In a folding quadcopter, this part joins the tops of the two front arm hinges and carries the camera unit (0.25 kg) under the nose. Measured from the craft's centre, x forward, each hinge offers three M3 threads 8 mm apart, centred at (129.8, ±58.0) on a line running from (123.0, ±53.8) to (136.6, ±62.3); M2.5 threads in the body wait at (113, ±52.5), (145, ±44) and (159, ±44), all level. Four rubber dampers at x = 152 and 184, y = ±26 have necks 6 mm across and 1.5 mm long, and a controller board has M3 holes on 20 × 26 mm about (140, 0), with leads passing down at x = 168. Thrust pushes each hinge top inward and aft with about 80 N, a hard landing with up to 670 N. We need 100 a year.

Everything this plate meets lies at one level, so it can stay flat. I laser-cut it from 1.52 mm aluminium 5052-H32, which suits the dampers' necks, and deburr it.

The hinges push towards each other across a 116 mm span. The strip between them is 35 mm wide, less the board's holes. With pinned ends it would buckle at about 520 N (π² × 70,000 × 10.2 / 116²), seven times the sideways push in flight. The sideways share of a hard landing, about 620 N, exceeds that. It relies on the three screws at each end to clamp the strip, which could raise the limit up to fourfold; a load test must confirm it.

An ear on each side reaches the body screw behind the hinge and takes the aft push. A 24 × 32 mm window lets the camera leads down. The board's holes are 4.2 mm, for clinched standoffs, and outside corners have 3.4 mm radii.

CAD program (build123d, mm):

```python
"""Nose plate. Carries the gimbal, and ties the front clevises' upper ends to each other and to the hull's flanks."""

import math
from build123d import *

FRONT_MOTOR, REAR_MOTOR = (192, 241), (-192, 219)
FRONT_PIVOT, REAR_PIVOT = (121, 72), (-86, 59)
FRONT_FOLD, REAR_FOLD = 110, 125  # front arms swing aft, rear arms forward
FRONT_Z, REAR_Z = 76, 26  # undersides of the clevises: the folded rear motors pass under the front arms
GIMBAL_X = 168
TIE_SCREWS = ((145, 44), (159, 44))  # into the lower shell, into the fascia
FLANK_SCREW, FLANK_EAR = (113, 52.5), 4  # ties the nose plate to the flank behind each front hinge, so that thrust can't tip the hinges back; from it to the plate's edge
STOP_U = 12.5
BACK_U = 20.5
BACK_MID = -(STOP_U + BACK_U) / 2
CLEVIS_SCREWS = tuple((BACK_MID, v) for v in (-8, 0, 8))
PLATE_T = 1.52
WING_V = 11.5
PLATE_CORNER = 3.4
WING_U = -STOP_U - 0.5
STANDOFF_D = 4.2
CLEAR_M3 = 3.4
STEER_X = 140
STEER_HOLES = (20, 26)
DAMPER_PITCH = (32, 52)
DAMPER_HOLE = 6
SIDES = (1, -1)


def heading(pivot, motor):
    return math.degrees(math.atan2(motor[1] - pivot[1], motor[0] - pivot[0]))


FRONT_OPEN, REAR_OPEN = heading(FRONT_PIVOT, FRONT_MOTOR), heading(REAR_PIVOT, REAR_MOTOR)
CLEVIS_AT = [Location((p[0], s * p[1], z), (0, 0, s * a)) for p, z, a in ((FRONT_PIVOT, FRONT_Z, FRONT_OPEN + FRONT_FOLD / 2), (REAR_PIVOT, REAR_Z, REAR_OPEN - REAR_FOLD / 2)) for s in SIDES]


def spot(at, x=0, y=0, z=0):
    """A point of a placed piece, in the product's frame."""
    return tuple((at * Pos(x, y, z)).position)


def pairs(*points):
    """Each point, and its twin on the right side."""
    return [(p[0], s * p[1], *p[2:]) for p in points for s in SIDES]


def corners(x, pitch):
    return [(x + i * pitch[0] / 2, j * pitch[1] / 2) for i in SIDES for j in SIDES]


def clevis_holes(*which):
    return [spot(CLEVIS_AT[k], u, v)[:2] for k in which for u, v in CLEVIS_SCREWS]


DAMPERS = corners(GIMBAL_X, DAMPER_PITCH)


def wing(k, u, side):
    """A point on the edge of a wing over or under clevis k."""
    return spot(CLEVIS_AT[k], u, side * WING_V)[:2]


def plate_outline(side, square=None):
    """A plate from the corners of its left side; those at x = square stay sharp, for a bend."""
    with BuildSketch() as plate:
        Polygon(*((x, -y) for x, y in side), *side[::-1], align=None)
        fillet([v for v in plate.vertices() if square is None or abs(v.X - square) > 0.01], PLATE_CORNER)
    return plate.sketch


def holes(points, d):
    with Locations(*[p[:2] for p in points]):
        Circle(d / 2, mode=Mode.SUBTRACT)


reach, wide = DAMPERS[0][0] + 6, DAMPERS[0][1] + 6
ear = [(FLANK_SCREW[0] - FLANK_EAR, FLANK_SCREW[1] + s * FLANK_EAR) for s in (-1, 1)]
with BuildPart() as plate:
    with BuildSketch():
        add(plate_outline([(124, 38), *ear, wing(0, WING_U, 0.75), wing(0, WING_U, -1), (149, 49), (164, 49), (165, wide), (reach, wide)]))
        with Locations((GIMBAL_X + 3, 0)):
            RectangleRounded(24, 32, 6, mode=Mode.SUBTRACT)
        holes(clevis_holes(0, 1), CLEAR_M3)
        holes(pairs(*TIE_SCREWS, FLANK_SCREW), 2.9)
        holes(corners(STEER_X, STEER_HOLES), STANDOFF_D)
        holes(DAMPERS, DAMPER_HOLE)
    extrude(amount=PLATE_T, dir=(0, 0, 1))

result = plate.part
```
